Lower half of a toy quadcopter's body, which also lands on it. Origin: ground, craft's centre; nose toward −y; mm.
- Top half: meets at z 32. 1.4 screws on 0.8-long spigots: (±11.4, −42), 31 inboard of every rotor, 55 inboard of rear ones.
- Rotors: (±72.5, ±72); arms 38° from x in front, 34° behind. Drive ears, 1.6 thick, lie under z 32, screwed 4.4 outboard, ±12 across.
- Guards: screwed 15.4 outboard; two prongs each, ±7.5 across, lie on z 32 from 6.4 outboard.
- Motor leads: two of 0.7 along each arm, z 30.4.
- Boards (underside; screws): flight z 29; (±8, −16), (±7.5, 33). WiFi z 17; (±12.5, −27.2). Lamps z 31; (0, −50.3).
- Camera: below z 26; screws (±6.9, −41.6); 12.5-wide cable end passes.
- Button: 4 across, (0, −12.9).
- Cell: 25 × 43 × 9, leaves downward; door 29.4 × 59.9.

Flat drop: 0.85 m, 137 g. Yearly: 100,000.

A flat drop brings 0.137 x 9.81 x 0.85 = 1.1 J and bends the arms at their roots. Belly, arms, pods and legs are therefore one ABS injection moulding, with no joint at a root. The wall is 1 mm. Everything draws up or down from the seam, so the mould needs no slide.

Each arm is a trough, 4.2 mm deep outside, that the top half closes into a box. Each pod is a cup on a hollow, tapered leg. The belly hangs 12 mm above the ground.

The battery bay opens downward. It is 30 mm wide at the door, steps in above the door's edges, and narrows with 4 degrees of draft a side to 26.3 mm at its roof, which still clears the 25 mm cell. Its roof keeps the cell away from the flight board.

Posts with 1.1 mm pilots rise to each board's underside. Every drive ear rests on a seat between two cheeks. A 2.2 mm shelf on two gussets carries each guard's screw, and a T-shaped slot passes the camera's cable end.

The model, in CadQuery:

```python
"""Lower shell. Belly, arms, cups and legs are one moulding. Each arm is an open trough, which the upper shell closes into a box."""

import math
import cadquery as cq

WALL, STOUT = 1.0, 1.2  # walls of the shells, and of the camera housing, door and button
SEAM = 32
ROTOR_X, ROTOR_Y = 72.5, 72
FRONT_SWEEP, REAR_SWEEP = 38, 34
OUTLINE = [(0, -61.5), (9, -61), (17, -58.5), (23, -51), (27, -40), (29.5, -27), (29, -14), (25.5, -3),
           (24, 9), (24, 21), (24, 34), (24, 46), (23.5, 54), (20, 58.5), (11, 59.5), (0, 59.5)]
CHIN, CHIN_INSET = 26, 4
BELLY, BELLY_HALF, BELLY_FRONT, BELLY_REAR = 12, 21, -37, 57
FRONT_ARM = [(-72, 11.5), (-60, 10.8), (-48, 8.4), (-36, 7.6), (-24, 7.3), (-10, 7.2)]
REAR_ARM = [(-72, 12), (-60, 10.5), (-48, 8.4), (-36, 7.6), (-24, 7.3), (-10, 7.2)]
ARM_KEEL = 4.2
POD_R = 15.5
POD_FLAT = 13
CAP_TOP = 51.5
VENT_WIDE = 1.6
CUP_FLOOR = 23.4
OUTLET, OUTLET_AT = (8, 2.2), (-2, 8.2)  # the cooling air leaves through the cup's floor
LEG = [(0, -2.5, 5.5, 2.5), (17.5, -4.2, 10, 4.3), (29.6, -27, 12.3, 5.4)]  # z, u from, u to, half width
SCREW_SHORT = 4
PILOT, CLEARANCE, HEAD_ROOM, BOSS = 1.1, 1.7, 3.1, 3.2
SPIGOT, SHELL_SEAT, EAR_SEAT = 0.8, 30, 29.3
NOSE_SCREW, ARM_SCREW_U, ROOT_SCREW_U = (11.4, -42), -31, -55
EAR_U = 4.4
EAR_W = 12
EAR_WIDE = 3.8
EAR_THICK = 1.6
EAR_Z = SEAM - EAR_THICK
COMBS = [(-25.5, 3.7), (-44, 2.4)]
COMB_SLOT = 1
LEAD_Z = 30.4
ROOT_U = 15.4
PRONG_W = 7.5
PRONG_TIP = 6.4
LUG_WIDE, LUG_THICK, LUG_END, GUSSET_W = 13.8, 2.2, 17.8, 4
CAMERA_Y = -43.7
CAMERA_SCREW = (6.9, -41.6)
CAMERA_SEAT = 28
CAMERA_TAIL, TAIL_SLOT_Y, RIBBON_WIDE = (12.5, 0.3, 6), -45.6, 6  # the stiffened end of a flat cable of 24 ways at 0.5 mm
BAY_HALF, BAY_FRONT, BAY_REAR, BAY_TOP, BAY_DRAFT = 14, -7.5, 53, 24, 4
DOOR_THICK, DOOR_LAP, TAB_X, TAB_WIDE = STOUT, 1, 8.5, 6
DOOR_RIB_X = 13.8
DOOR_RIB_TOP = 18.2
BAY_FILLET = 0.5
LATCH_WIDE = 12
LATCH_RECESS = 2
CELL, CELL_Y = (25, 43, 9), 15.3
CELL_Z, CELL_END = BELLY + DOOR_THICK + WALL, CELL_Y + CELL[1] / 2
PIGTAIL_D = 1.4
SADDLE_X = -4.4
BOARD_THICK = 1.0
BOARD_Z = 29
BOARD_HOLES = [(-8, -16), (8, -16), (-7.5, 33), (7.5, 33)]
BATTERY_PADS = (-8.5, 42.7)
BUTTON = (0, -12.9)
BUTTON_BORE = 4.3
BUTTON_GUIDE = 18
DISH_D, DISH_DEEP, DISH_SLOPE = 8.4, 1.2, 45
LAMP_Y = -50.3
LAMP_Z = 31
LAMP_PEG = 4.5
WIFI_Y = -27.2
WIFI_Z = 17
WIFI_SCREW = 12.5
LOUVRES, LOUVRE_PITCH, LOUVRE_LONG = 5, 3.8, 9
SIDES = (1, -1)


def tan(degrees):
    return math.tan(math.radians(degrees))


def station(side, end):
    sweep = FRONT_SWEEP if end < 0 else REAR_SWEEP
    return cq.Location((side * ROTOR_X, end * ROTOR_Y, 0), (0, 0, 1), end * (sweep if side > 0 else 180 - sweep))


def along(pod, u, w=0):
    """The plan position of a point of a pod or its arm."""
    return (pod * cq.Location((u, w, 0))).toTuple()[0][:2]


def both(x, y):
    return [(x, y), (-x, y)]


def ring(half):
    """The corners of a closed outline, from those of its left half."""
    return half + [(-x, y) for x, y in half[-2:0:-1]]


PODS = [station(1, -1), station(-1, -1), station(-1, 1), station(1, 1)]
ARMS = [FRONT_ARM, FRONT_ARM, REAR_ARM, REAR_ARM]
EARS = [(EAR_U, EAR_W), (EAR_U, -EAR_W)]
EAR_REACH, EAR_ANGLE = math.hypot(EAR_U, EAR_W), math.degrees(math.atan2(EAR_W, EAR_U))
EAR_SCREWS = [along(pod, *at) for pod in PODS for at in EARS]
SHELL_SCREWS = [*both(*NOSE_SCREW), *(along(pod, ARM_SCREW_U) for pod in PODS), *(along(pod, ROOT_SCREW_U) for pod in PODS[2:])]
WIFI_SCREWS = both(WIFI_SCREW, WIFI_Y)


def at_pods(body):
    """A copy of a body at each of the pods."""
    return cq.Workplane().newObject([solid.moved(pod) for pod in PODS for solid in body.solids().vals()])


def pins(spots, d, z0, z1, draft=0.0):
    """Round posts or holes, d across at z0, that narrow toward z1."""
    tall = abs(z1 - z0)
    end = d - 2 * tall * tan(draft)
    low, high = (d, end) if z1 > z0 else (end, d)
    pin = cq.Solid.makeCone(low / 2, high / 2, tall) if draft else cq.Solid.makeCylinder(d / 2, tall)
    return cq.Workplane().newObject([pin.moved(cq.Location((x, y, min(z0, z1)))) for x, y in spots])


def pad(x, y, wide, long, z0, z1, draft=1.0):
    """A drafted block, wide x long at z0, that narrows toward z1."""
    less = 2 * abs(z1 - z0) * tan(draft)
    return (
        cq.Workplane("XY", origin=(x, y, z0))
        .rect(wide, long)
        .workplane(offset=z1 - z0)
        .rect(wide - less, long - less)
        .loft(ruled=True)
    )


def rounded(x, y, z, wide, long, radius):
    """A rectangle with round corners, at height z."""
    return cq.Sketch().rect(wide, long).vertices().fillet(radius).moved(cq.Location((x, y, z)))


CORNERS = [cq.Vector(x, y, 0) for x, y in ring(OUTLINE)]
RIM = CORNERS[10:] + CORNERS[:10]
STEPS = [0.0]
for a, b in zip(RIM, RIM[1:] + RIM[:1]):
    STEPS.append(STEPS[-1] + math.sqrt((b - a).Length))


def contour(z, inset):
    """The closed curve of the rim at height z, each of whose points is moved inward."""
    curve = cq.Edge.makeSpline(RIM, periodic=True, parameters=STEPS)
    ways = [curve.tangentAt(s, mode="parameter") for s in STEPS[:-1]]
    moved = [p + cq.Vector(-way.y * inset, way.x * inset, z) for p, way in zip(RIM, ways)]
    return cq.Wire.assembleEdges([cq.Edge.makeSpline(moved, periodic=True, parameters=STEPS)])


def arm(rows, t):
    """The lower half of an arm."""
    sections = []
    for u, half in rows:
        w, z = half - 1.03 * t, SEAM - (ARM_KEEL - t)
        foot, knee = SEAM + (0.7 + t / 4), SEAM + 0.8 * (z - SEAM)
        left, right = (
            [cq.Vector(u, s * w, foot), cq.Vector(u, s * (w - 0.25), knee), cq.Vector(u, s * 0.8 * w, z), cq.Vector(u, 0, z)]
            for s in SIDES
        )
        sections.append(cq.Wire.assembleEdges([
            cq.Edge.makeBezier(left), cq.Edge.makeBezier(right[::-1]), cq.Edge.makeLine(right[0], left[0])]))
    return cq.Workplane(obj=cq.Solid.makeLoft(sections))


def pod_plan(inset, z):
    """A circle with a flat on its outer side, where the guard sits."""
    return (
        cq.Sketch()
        .circle(POD_R - inset)
        .push([(POD_FLAT - inset + POD_R / 2, 0)])
        .rect(POD_R, 3 * POD_R, mode="s")
        .reset()
        .vertices()
        .fillet(6.5 - inset)
        .moved(cq.Location((0, 0, z)))
    )


def pod_bottom(t):
    """The cup of a pod, and the leg with its keel."""
    high, over = SEAM - CUP_FLOOR - t, 1.6 + t / 4
    cup = (
        cq.Workplane()
        .placeSketch(pod_plan(t + high * tan(5), CUP_FLOOR + t), pod_plan(t - over * tan(5), SEAM + over))
        .loft(ruled=True)
        .faces("<Z")
        .edges()
        .fillet(3.5 - t)
    )
    sections = [
        rounded((u0 + inboard * t + u1 - t) / 2, 0, z + lift * t, u1 - u0 - (1 + inboard) * t, 2 * (half - t), 0.8 * half - t)
        for (z, u0, u1, half), lift, inboard in zip(LEG, (1, 0.6, 0), (1, 1, 2.2))
    ]
    return cup.union(cq.Workplane().placeSketch(*sections).loft(ruled=True))


def lower_skin(t):
    middle, wide, long = (BELLY_FRONT + BELLY_REAR) / 2, 2 * (BELLY_HALF - t), BELLY_REAR - BELLY_FRONT - 2 * t
    spread = (SEAM - BELLY - t - 1) * tan(2)
    belly = (
        cq.Workplane()
        .placeSketch(
            rounded(0, middle, BELLY + t, wide, long, 6 - t),
            rounded(0, middle, SEAM - 1, wide + 2 * spread, long + 2 * spread, 6 - t + spread),
        )
        .loft(ruled=True)
        .faces("<Z")
        .edges()
        .fillet(2.5 - t)
    )
    levels = [(SEAM + 0.3 + t / 4, -0.05 + 1.05 * t), ((SEAM + CHIN) / 2, 1.3 + 1.25 * t), (CHIN + t, CHIN_INSET + 0.5 * t)]
    bottom = pod_bottom(t)
    pods = [bottom.union(arm(rows, t)).val().moved(pod) for pod, rows in zip(PODS, ARMS)]
    return (
        cq.Workplane(obj=cq.Solid.makeLoft([contour(z, inset) for z, inset in levels]))
        .union(belly)
        .union(cq.Workplane().newObject(pods))
    )


BAY_Y, BAY_LONG = (BAY_FRONT + BAY_REAR) / 2, BAY_REAR - BAY_FRONT
LEDGE_Z = BELLY + LATCH_RECESS + WALL
PIGTAIL_Y = BATTERY_PADS[1]


def bay_pocket():
    """The battery bay with the wall behind the cell, the rebates for the door's ribs, the slots for its tabs and the finger's recess behind its latch."""
    pocket = pad(0, BAY_Y, 2 * BAY_HALF, BAY_LONG, BELLY, BAY_TOP, BAY_DRAFT)
    pocket = pocket.cut(pad(4, CELL_END + 0.9, 22, 1.2, BAY_TOP + 1, CELL_Z + 1, 0.6))
    for s in SIDES:
        pocket = pocket.union(pad(s * DOOR_RIB_X, BAY_Y, 2 * (BAY_HALF + DOOR_LAP - DOOR_RIB_X), BAY_LONG, BELLY, DOOR_RIB_TOP, BAY_DRAFT))
        pocket = pocket.union(pad(s * TAB_X, BAY_FRONT, TAB_WIDE + 0.9, 2.5, BELLY, CELL_Z + 0.5, 3))
    return pocket.union(pad(0, BELLY_REAR, LATCH_WIDE + 3, 10, BELLY - 1, BELLY + LATCH_RECESS, 3))


def bay_walls():
    """The battery bay from inside the shell: its sides step out round the rebates, and are rounded into the step and the floor."""
    floor, step, roof = BELLY + WALL / 2, DOOR_RIB_TOP + WALL, BAY_TOP + WALL
    side = lambda out, z: (BAY_HALF + WALL + out - (z - floor) * tan(BAY_DRAFT), z)
    half = [(0, floor), side(DOOR_LAP + WALL, floor), side(DOOR_LAP + WALL, BELLY + WALL), side(DOOR_LAP, BELLY + WALL),
            side(DOOR_LAP, step), side(0, step), side(0, roof), (0, roof)]
    inner = (half[3], half[5])
    return (
        cq.Workplane("XZ", origin=(0, BAY_LONG, 0))
        .polyline(ring(half))
        .close()
        .extrude(2 * BAY_LONG)
        .edges("|Y")
        .filter(lambda e: any(math.dist((abs(e.Center().x), e.Center().z), corner) < 0.01 for corner in inner))
        .fillet(BAY_FILLET)
        .intersect(pad(0, BAY_Y, 2 * BELLY_HALF, BAY_LONG + 2 * WALL, floor, roof, BAY_DRAFT))
    )


def roof_windows():
    """The latch rises through one, and the cell's pigtail comes down through the other."""
    latch = pad(0, BAY_REAR - 2.1, LATCH_WIDE + 1.2, 6.8, LEDGE_Z, BAY_TOP + 3, -3)
    return latch.add(pad(3.6, PIGTAIL_Y + 1.5, 13, 9.6, BAY_TOP - 0.5, BAY_TOP + 3, -3))


def button_dish():
    return pins([BUTTON], DISH_D, BELLY, BELLY + DISH_DEEP, DISH_SLOPE)


def counterbores(spots, seat):
    return pins(spots, HEAD_ROOM, seat, CUP_FLOOR - 5, -0.6)


def pod_fittings():
    """Inside a cup and its arm: a seat between two cheeks for each ear of the gear housing, a rest for each prong of the guard, and two combs that hold the motor's leads under the seam."""
    floor, cheek = CUP_FLOOR - 1, EAR_WIDE / 2 + 0.15 + WALL / 2
    seat = pad(EAR_REACH + 0.2, 0, 5, 2 * cheek, EAR_Z, floor, -0.6)
    for s in SIDES:
        seat = seat.union(pad(EAR_REACH + 0.2, s * cheek, 5, WALL, SEAM, floor, -0.6))
    fittings = cq.Workplane()
    for side in SIDES:
        fittings = fittings.union(seat.rotate((0, 0, 0), (0, 0, 1), side * EAR_ANGLE))
        fittings = fittings.union(pad(PRONG_TIP + 3, side * (PRONG_W + 1.5), 6.8, WALL, SEAM, floor, -0.6))
    for u, w in COMBS:
        fittings = fittings.union(pad(u, 0, WALL, 2 * POD_R, SEAM - 0.2, CHIN, -0.6))
        for s in SIDES:
            fittings = fittings.cut(pad(u, s * w, 3, COMB_SLOT, LEAD_Z - 0.5, SEAM, -3))
    return fittings


def guard_lug():
    """The shelf under a guard's root, on two gussets."""
    less = LUG_THICK * tan(3)
    lug = (
        cq.Workplane()
        .placeSketch(
            rounded(LUG_END - 4, 0, SEAM, 8, LUG_WIDE, 2),
            rounded(LUG_END - 4, 0, SEAM - LUG_THICK, 8 - 2 * less, LUG_WIDE - 2 * less, 2 - less),
        )
        .loft(ruled=True)
    )
    for side in SIDES:
        sections = [
            cq.Workplane("XY", origin=(u - 3, side * GUSSET_W, z)).rect(6, wide).val()
            for u, z, wide in ((LUG_END - 0.5, SEAM - 2, 1.2), (POD_FLAT - 1.8, CUP_FLOOR + 2, 1))
        ]
        lug = lug.union(cq.Workplane(obj=cq.Solid.makeLoft(sections, True)))
    return lug


def pod_ribs():
    """Three ribs that rise into the upper shell and line up the seam of a pod."""
    ribs = cq.Workplane()
    for radius, angle in ((POD_FLAT, 0), (POD_R, 115), (POD_R, -115)):
        r = radius - WALL
        rib = (
            cq.Workplane("XZ", origin=(0, 0.5, 0))
            .polyline([(r - 1.3, CUP_FLOOR + 1), (r - 0.3, CUP_FLOOR + 2.2), (r + 0.2, SEAM - 2), (r + 0.2, SEAM), (r - 0.25, SEAM),
                       (r - 0.35, SEAM + 1), (r - 0.7, SEAM + 1.5), (r - 1.15, SEAM + 1.5)])
            .close()
            .extrude(1)
        )
        ribs = ribs.union(rib.rotate((0, 0, 0), (0, 0, 1), angle))
    return ribs


floor = BELLY + WALL / 2
room = (
    lower_skin(WALL)
    .cut(pins(SHELL_SCREWS, 5.6, SEAM + 1, CHIN, -0.6).add(at_pods(pod_fittings())))
    .cut(pad(0, BELLY_REAR - 2, LATCH_WIDE + 3 + 2 * WALL, 5, BELLY, LEDGE_Z, 3))
)
shell = (
    lower_skin(0)
    .union(at_pods(guard_lug()))
    .cut(room)
    .cut(cq.Workplane("XY", origin=(0, 0, SEAM)).rect(400, 400).extrude(CAP_TOP - SEAM))
    .union(at_pods(pod_ribs()))
)

# Battery bay, and the saddle that pinches the pigtail against the flight board
shell = (
    shell.union(bay_walls())
    .union(pad(SADDLE_X, PIGTAIL_Y, 1.2, 6, BOARD_Z - 0.9 * PIGTAIL_D, BAY_TOP + WALL / 2, -1))
    .cut(bay_pocket())
    .cut(roof_windows())
)

# Louvres that cool the WiFi module and let the air's pressure in to the barometer, and the outlets of the cups
louvres = (
    cq.Workplane("XY", origin=(0, WIFI_Y - 1, BELLY))
    .rarray(LOUVRE_PITCH, 1, LOUVRES, 1)
    .slot2D(LOUVRE_LONG, VENT_WIDE, 90)
    .extrude(2 * WALL)
)
outlets = (
    cq.Workplane("XY", origin=(0, 0, CUP_FLOOR))
    .pushPoints([(OUTLET_AT[0], s * OUTLET_AT[1]) for s in SIDES])
    .slot2D(*OUTLET)
    .extrude(2 * WALL)
)
shell = shell.cut(louvres).cut(at_pods(outlets))

# Posts for the boards, the button's guide and dish, and the camera's pads
shell = (
    shell.union(pins(BOARD_HOLES[:2], BOSS, BOARD_Z, floor, -0.6))
    .union(pins(BOARD_HOLES[2:], BOSS, BOARD_Z, BAY_TOP + WALL / 2, -0.6))
    .union(pins(WIFI_SCREWS, BOSS, WIFI_Z, floor, -0.6))
    .union(pins([(0, LAMP_Y), (LAMP_PEG, LAMP_Y)], BOSS, LAMP_Z, CHIN + WALL / 2, -0.6))
    .union(pins([(LAMP_PEG, LAMP_Y)], 1.6, LAMP_Z, LAMP_Z + 1.5, 2))
    .union(pins([BUTTON], BUTTON_BORE + 2.2, BUTTON_GUIDE, floor, -0.6))
    .union(pins([BUTTON], DISH_D + 1.8, floor, BELLY + DISH_DEEP + WALL, DISH_SLOPE))
    .union(pins(both(*CAMERA_SCREW), 5.2, CAMERA_SEAT, CHIN + WALL / 2, -1))
)
for spots, top in ((BOARD_HOLES, BOARD_Z), (WIFI_SCREWS, WIFI_Z), ([(0, LAMP_Y)], LAMP_Z)):
    shell = shell.cut(pins(spots, PILOT, top, top + BOARD_THICK - SCREW_SHORT - 0.6))
shell = (
    shell.cut(button_dish())
    .cut(pins([BUTTON], BUTTON_BORE, BELLY + 1, BUTTON_GUIDE + 1, -0.6))
    .cut(pins(both(*CAMERA_SCREW), CLEARANCE, CHIN, SEAM))
    .cut(pins(both(*CAMERA_SCREW), 3.3, CHIN - 1, CHIN + SPIGOT))
)

# The end of the camera's cable passes the head of a T, and the cable then lies in its stem
shell = (
    shell.cut(pad(0, TAIL_SLOT_Y, CAMERA_TAIL[0] + 1, 1.8, CHIN, CAMERA_SEAT, 0))
    .cut(pad(0, CAMERA_Y, RIBBON_WIDE + 1, 5.4, CHIN, CAMERA_SEAT, 0))
)

# Screws of the shells and guards
shell = (
    shell.cut(counterbores(SHELL_SCREWS, SHELL_SEAT))
    .cut(counterbores(EAR_SCREWS, EAR_SEAT))
    .cut(pins([*SHELL_SCREWS, *EAR_SCREWS, *(along(pod, ROOT_U) for pod in PODS)], CLEARANCE, EAR_SEAT - 1, SEAM))
    .cut(pins(SHELL_SCREWS, BOSS + 0.5, SEAM - SPIGOT, SEAM + 1, -5))
)

result = shell
```
